The wiring on top of a ceiling robot's mounting plate needs a cover that also carries its connectors. Datum: the first joint's axis and the plate's top; x across, y to the back.

- It screws to M4 threads at (±42, −65.5) and (±42, 103.5).
- It stands between two frame flats 130 mm apart, and may be 200 mm high.
- Inside: a 96 × 48 mm board centred at y = 66, and a 97 × 16 × 18 mm terminal strip on the back wall, held by two M3 screws at x = ±45, 108 mm up.
- On top: an M25 cable gland, two M12 air unions, a 15-way D-sub and two RJ45 sockets.
- The +x side stays open for service. A separate panel closes it with four M4 screws.
- The back carries two M4 earth studs.
- Yearly need: 400, for indoor cells.

Everything here is light, so the box is a folding problem. I cut one blank of 2 mm DC01 and bend it seven times. The closed side is the root, and top, front and back fold from it. Front and back each end in a foot for the plate and a tab for the service panel. There is no welding, and one continuous sheet suits the earth studs.

With its panel the box is 115 mm wide, which leaves 7.5 mm to each flat, and without its feet it is 153 mm long, so that board and terminal strip fit inside. It is 160 mm high. Reliefs of 2 mm at the corners keep the bends from tearing into each other.

The tabs have 5.4 mm holes for clinch nuts, because 2 mm of sheet holds too few M4 threads. Holes that must line up with other parts are drilled after bending, when the bend errors are already in the sheet. Powder coat finishes it, with the earth points masked.

CAD program (CadQuery, mm):

```python
"""Base box. z runs up the first joint's axis, and the plate's top is at z = 344."""

import math
import cadquery as cq

SEAM = 0.4
CLEAR = {2.5: 2.9, 3: 3.4, 4: 4.5}
PLATE_Z = 329
PLATE_T = 15
PLATE_TOP = PLATE_Z + PLATE_T
BOX_HALF, BOX_FRONT, BOX_BACK, BOX_TOP, BOX_T = 57.5, -57.5, 95.5, 504, 2
BOX_TAB_Z, BOX_TAB, BOX_FOOT, BOX_FOOT_FROM, BOX_RELIEF = (370, 458), 16, 14, -50, 2
FOOT_SCREWS = [(x, y) for x in (-42, 42) for y in (BOX_FRONT - 8, BOX_BACK + 8)]
PANEL_SCREWS = [(y, z) for y in (BOX_FRONT + 9, BOX_BACK - 9) for z in (381, 448)]
GLAND_AT = (12, 60)
GLAND_THREAD = 25
UNIONS_AT = ((-38, -7), (-16, -9))
UNION_THREAD = 12
BASE_DSUB_AT, BASE_LAN_AT = (-20, -36), ((15, -36), (34, -36))
BLOCK_Z = 452
BLOCK_SCREW_X = 45
CLINCH_HOLE = 5.4
BOX_STUDS = [(x, 405) for x in (GLAND_AT[0], -30)]  # one for the supply's earth alone, one for the bond to the block
DSUB_CUT, DSUB_PITCH, LAN_CUT, LAN_PITCH = (26, 10), 33.3, (15, 14), 20.5  # IEC 60807 shell A; RJ45 panel coupler


def at_x(x):
    """Workplane with coordinates (y, z); its normal is +x."""
    return cq.Workplane("YZ", origin=(x, 0, 0))


def at_y(y):
    """Workplane with coordinates (x, z); its normal is -y."""
    return cq.Workplane("XZ", origin=(0, y, 0))


def at_z(z):
    return cq.Workplane("XY", origin=(0, 0, z))


def window(plane, x0, x1, y0, y1):
    return plane.polyline([(x0, y0), (x1, y0), (x1, y1), (x0, y1)]).close()


def bend(plane, corner, first, second, t):
    """Section of sheet bent square, inside radius t: the outside corner, and the signed lengths of the two legs."""
    (x, y), u, v = corner, math.copysign(t, first), math.copysign(t, second)
    return (
        plane.moveTo(x + first, y)
        .lineTo(x + 2 * u, y)
        .tangentArcPoint((x, y + 2 * v), relative=False)
        .lineTo(x, y + second)
        .lineTo(x + u, y + second)
        .lineTo(x + u, y + 2 * v)
        .tangentArcPoint((x + 2 * u, y + v), relative=False)
        .lineTo(x + first, y + v)
        .close()
    )


def socket_cutouts(plane, dsub, lans):
    """Panel cut-outs of one DA-15 and two RJ45, their long sides along x."""
    shell = plane.center(*dsub).rect(*DSUB_CUT).extrude(BOX_T).edges("|Z").fillet(1)
    dsub_screws = [(dsub[0] + s * DSUB_PITCH / 2, dsub[1]) for s in (-1, 1)]
    lan_screws = [(x, y + s * LAN_PITCH / 2) for x, y in lans for s in (-1, 1)]
    others = (
        plane.pushPoints(dsub_screws).circle(1.6)
        .pushPoints(lans).rect(*LAN_CUT)
        .pushPoints(lan_screws).circle(1.1)
        .extrude(BOX_T)
    )
    return shell.union(others)


def make_base_box():
    """One sheet: the closed side, with front, back and top bent from it; front and back have a foot and a tab."""
    t, r, left, right = BOX_T, 2 * BOX_T, -BOX_HALF, BOX_HALF - BOX_T
    low, high = PLATE_TOP + r + BOX_RELIEF, BOX_TOP - r - BOX_RELIEF

    # closed side and top
    box = bend(
        at_y(BOX_BACK - r), (left, BOX_TOP), right - left, PLATE_TOP + SEAM - BOX_TOP, t
    ).extrude(BOX_BACK - BOX_FRONT - 2 * r)
    box = box.union(
        window(
            at_z(BOX_TOP - t), left + r + BOX_RELIEF, right, BOX_FRONT + t + SEAM, BOX_BACK - t - SEAM
        ).extrude(t)
    )

    # front and back, each with its foot and tab
    for y, inward in ((BOX_FRONT, 1), (BOX_BACK, -1)):
        corner = bend(at_z(low), (left, y), 2 * r + BOX_RELIEF, inward * 2 * r, t).extrude(high - low)
        wall = window(at_y(y), left + r + BOX_RELIEF, right, low, BOX_TOP).extrude(-inward * t)
        foot = bend(
            at_x(BOX_FOOT_FROM), (y + inward * t, PLATE_TOP), -inward * (BOX_FOOT + t), 2 * r, t
        ).extrude(right - BOX_FOOT_FROM)
        relief = window(
            at_y(y), right - r - BOX_RELIEF, right, BOX_TAB_Z[0] - t, BOX_TAB_Z[1] + t
        ).extrude(-inward * t)
        tab = bend(at_z(BOX_TAB_Z[0]), (right, y), -2 * r, inward * BOX_TAB, t).extrude(BOX_TAB_Z[1] - BOX_TAB_Z[0])
        box = box.union(corner).union(wall).union(foot).cut(relief).union(tab)

    # cut-outs in the top
    glands = (
        at_z(BOX_TOP - t)
        .pushPoints([GLAND_AT]).circle((GLAND_THREAD + 0.4) / 2)
        .pushPoints(UNIONS_AT).circle((UNION_THREAD + 0.4) / 2)
        .extrude(t)
    )
    box = box.cut(glands).cut(socket_cutouts(at_z(BOX_TOP - t), BASE_DSUB_AT, BASE_LAN_AT))

    # screw and stud holes
    block_screws = [(s * BLOCK_SCREW_X, BLOCK_Z) for s in (-1, 1)]
    return (
        box.cut(at_x(right).pushPoints(PANEL_SCREWS).circle(CLINCH_HOLE / 2).extrude(-t))
        .cut(at_y(BOX_BACK).pushPoints(BOX_STUDS).circle(4 / 2).extrude(t))
        .cut(at_z(PLATE_TOP).pushPoints(FOOT_SCREWS).circle(CLEAR[4] / 2).extrude(t))
        .cut(at_y(BOX_BACK).pushPoints(block_screws).circle(CLEAR[3] / 2).extrude(t))
    )


result = make_base_box()
```
